A soft rubber valve sleeve sits inside a rigid cartridge in a pool cleaner. The plate holds the sleeve's inlet in the middle and closes the chamber round it.

- Datum: the inlet end of the cartridge, measured inward.
- Cartridge: a 45 mm bore, 4 mm deep, ending in a step that narrows to 42.2 mm. The plate seats on this step.
- Sleeve: a groove 29 mm across, from 0.4 to 3.6 mm. The bead before it is 37 mm across, the bead behind it 33 mm.
- The rubber is buttoned into the plate by hand and must seal there.
- The chamber behind sees up to 0.3 bar of suction.
- The plate must come out with the sleeve for service and not jam in the bore.
- It stands in chlorinated water with some sand.
- Yearly need: 30,000.

The plate is a flat ring in polypropylene, injection moulded in a plain two-plate tool. It is 4 mm thick in a 3.2 mm groove, so the rubber is squeezed 0.4 mm on each face. The eye is 28.2 mm, 0.4 mm a side under the groove's floor, and seals there too.

Outside it measures 44.6 mm. That leaves 0.2 mm a side in the bore, so the plate seats on the step and slides out again.

Suction loads the ring with 0.03 × π × (22.3² − 14.1²) = 28 N, spread evenly. A solid 4 mm ring would carry that but cool slowly and sink. The inlet side is therefore hollowed to a 2 mm web between two 2 mm rims, tied by 12 ribs. The inner rim still gives the bead a land. The side toward the step stays flat and takes the gate between bead and seat.

CAD program (CadQuery, mm):

```python
"""Inlet plate."""

import cadquery as cq

SQUEEZE = 0.4  # by which a soft piece is drawn into what it seals on
GROOVE_D = 29
PLATE_D, PLATE_T, PLATE_WEB, PLATE_RIBS = 45, 4, 2, 12
SEAT_PLAY = 0.2

inner, outer, web = GROOVE_D / 2 - SQUEEZE, PLATE_D / 2 - SEAT_PLAY, PLATE_T - PLATE_WEB
plate = (
    cq.Workplane("XZ")
    .polyline([(inner, 0), (inner + PLATE_WEB, 0), (inner + PLATE_WEB, web), (outer - PLATE_WEB, web),
               (outer - PLATE_WEB, 0), (outer, 0), (outer, PLATE_T), (inner, PLATE_T)])
    .close()
    .revolve(360, (0, 0), (0, 1))
)
ribs = (
    cq.Workplane("XY")
    .polarArray((inner + outer) / 2, 0, 360, PLATE_RIBS)
    .rect(outer - inner - PLATE_WEB, PLATE_WEB * 0.6)
    .extrude(web)
)

result = plate.union(ribs)
```
